- The job: close the front of an instrument's base and hold two clockwork timers.
- Datum: middle of the face's lower edge; x sideways, y up, z back, in mm.
- Timers behind the panel at (±165, 55): 6 mm shaft, M3 screws 31 to each side of it. They switch 220 V.
- On the face, a 54 mm dial plate is glued on round each shaft, and a V-ring on the shaft runs against it.
- The case around it: side walls 548 apart inside, top sheet's underside at y 109. M3 screws come down through the top at x ±82.5 and ±247.5, z 7.5, and in through each side at y 27, z 8.
- A floor pan lies between the walls at y 0 to 1. Its front flange starts at z 1.4 and its side flanges at z 25.
- An M4 earth stud on the +x side, the left as seen from the front, y 64, z 8.
- Spills run down the face. The panel is slid in by hand after wiring.
- 100 a year.

The panel has to slide into a finished case and then take screws from above and from both sides, so it needs a flange on those three edges. Laser-cut and folded 1 mm stainless 304 gives them without tooling; the outside is powder-coated.

It is 547.2 mm wide, 0.4 mm a side less than the gap, for coating and bend scatter. The flanges are 15 mm deep and carry six 4.2 mm holes for clinch nuts. The side flanges end in 5 mm lips that lean in by 20 degrees and guide the panel between the walls. With the lips they reach about 20 mm back, short of the pan's own flanges at 25 mm, and they start 2 mm up, clear of its floor.

The 7 mm shaft holes leave 0.5 mm open all round each shaft, and a spill that got through could reach mains contacts. The glued dial plate and its V-ring close that gap, so neither may be left off. The top bend leaves a groove under the top sheet, and each upper corner a 2 mm notch; sealant must fill them once the panel is screwed in. The timer screws get 3.4 mm holes.

The model, in FreeCAD:

```python
"""Front panel. Lies on its face, with its lower edge on the x axis; it fits under the case's top sheet and between its side walls."""

import FreeCAD as App
import Part
from FreeCAD import Vector
from math import cos, radians, sin

X, Y, Z = Vector(1, 0, 0), Vector(0, 1, 0), Vector(0, 0, 1)
SIDES = (-1, 1)
CLEAR = {3: 3.4, 4: 4.5, 5: 5.5, 6: 6.6}
CLINCH = {3: (4.2, 6.3, 1.5), 4: (5.4, 7.9, 2)}  # hole, body, high
BASE_W, BASE_D, BASE_H = 550, 210, 110
FOOT_H = 8
DECK_Z = FOOT_H + BASE_H
SHEET = 1
BEND = 2 * SHEET
CASE_PLAY = 0.4  # a side, between nested sheets: 0.07 for the powder and 0.3 for the bends' scatter
NEST_W = BASE_W - 2 * (SHEET + CASE_PLAY)
LEAD_L = 5
LEAD_ANGLE = 20
FLANGE = 15
FLANGE_SCREW = 8
DECK_SCREW_PITCH, DECK_SCREW_INSET = 165, 7.5
PANEL_SCREW_Z = 35
DIAL_X = 165
DIAL_Z = FOOT_H + BASE_H / 2
DIAL_HOLE = 7
DIAL_SCREWS = 62
EARTH_Z = 72
EARTH_D = 4


def pos(x, y, z=0):
    return App.Placement(Vector(x, y, z), App.Rotation())


def seat(at, out, x=None):
    """A place whose z points along out."""
    x = x or (Y if abs(out.x) > 0.5 else X)
    return App.Placement(at, App.Rotation(x, out.cross(x), out, "ZXY"))


def seen_from(place, seats):
    return [place.inverse() * s for s in seats]


PANEL_AT = seat(Vector(0, -BASE_D / 2, FOOT_H), Y, -X)
DECK_SCREWS = [pos((k - 1.5) * DECK_SCREW_PITCH, DECK_SCREW_INSET - BASE_D / 2, DECK_Z) for k in range(4)]
SIDE_SCREWS = [seat(Vector(s * BASE_W / 2, FLANGE_SCREW - BASE_D / 2, PANEL_SCREW_Z), X * s) for s in SIDES]
PANEL_SCREWS = DECK_SCREWS + SIDE_SCREWS
DIALS = [seat(Vector(s * DIAL_X, -BASE_D / 2, DIAL_Z), -Y) for s in SIDES]
DIAL_FIXINGS = [dial * pos(s * DIAL_SCREWS / 2, 0) for dial in DIALS for s in SIDES]
PANEL_EARTH = seat(Vector(-NEST_W / 2, FLANGE_SCREW - BASE_D / 2, EARTH_Z), X, -Z)


def bent_section(angle, length, t):
    """A bend that starts at the origin, along x, and turns up toward y, and the flat that follows it."""
    def on_bend(r, a):
        return Vector(r * sin(a), 2 * t - r * cos(a), 0)

    a = radians(angle)
    along = Vector(cos(a), sin(a), 0) * length
    outer, inner = on_bend(2 * t, a), on_bend(t, a)
    edges = [
        Part.Arc(Vector(0, 0, 0), on_bend(2 * t, a / 2), outer).toShape(),
        Part.LineSegment(outer, outer + along).toShape(),
        Part.LineSegment(outer + along, inner + along).toShape(),
        Part.LineSegment(inner + along, inner).toShape(),
        Part.Arc(inner, on_bend(t, a / 2), Vector(0, t, 0)).toShape(),
        Part.LineSegment(Vector(0, t, 0), Vector(0, 0, 0)).toShape(),
    ]
    return Part.Face(Part.Wire(edges))


def flange(at, out, height, t=SHEET):
    """The section of a flange at the edge of a sheet; its leg ends height above the sheet's underside."""
    return bent_section(90, height - 2 * t, t).transformed(seat(at, out.cross(Z), out).toMatrix())


def lead_in(at, out):
    """The section of the lip that leans inward from the end of a flange."""
    place = seat(at + out * BEND + Z * FLANGE, out.cross(Z), Z)
    return bent_section(LEAD_ANGLE, LEAD_L, SHEET).transformed(place.toMatrix())


def extrude_both(section, way):
    return section.translated(-way).extrude(way * 2)


half, top = NEST_W / 2 - BEND, BASE_H - SHEET - BEND
panel = Part.makeBox(2 * half, top, SHEET, Vector(-half, 0, 0))
folds = [extrude_both(flange(Vector(0, top, 0), Y, FLANGE), X * half)]
for s in SIDES:
    # The side flanges end above the pan's floor.
    root = Vector(s * half, (top + BEND) / 2, 0)
    out = X * s
    way = out.cross(Z) * ((top - BEND) / 2)
    folds.append(extrude_both(flange(root, out, FLANGE), way))
    folds.append(extrude_both(lead_in(root, out), way))
panel = panel.multiFuse(folds).removeSplitter()

holes = []
for seats, d in ((PANEL_SCREWS, CLINCH[3][0]), (DIALS, DIAL_HOLE), (DIAL_FIXINGS, CLEAR[3]), ([PANEL_EARTH], EARTH_D)):
    for place in seen_from(PANEL_AT, seats):
        hole = Part.makeCylinder(d / 2, 3 * BEND, Vector(0, 0, -1.5 * BEND))
        holes.append(hole.transformed(place.toMatrix()))

result = panel.cut(holes)
Part.show(result)
```
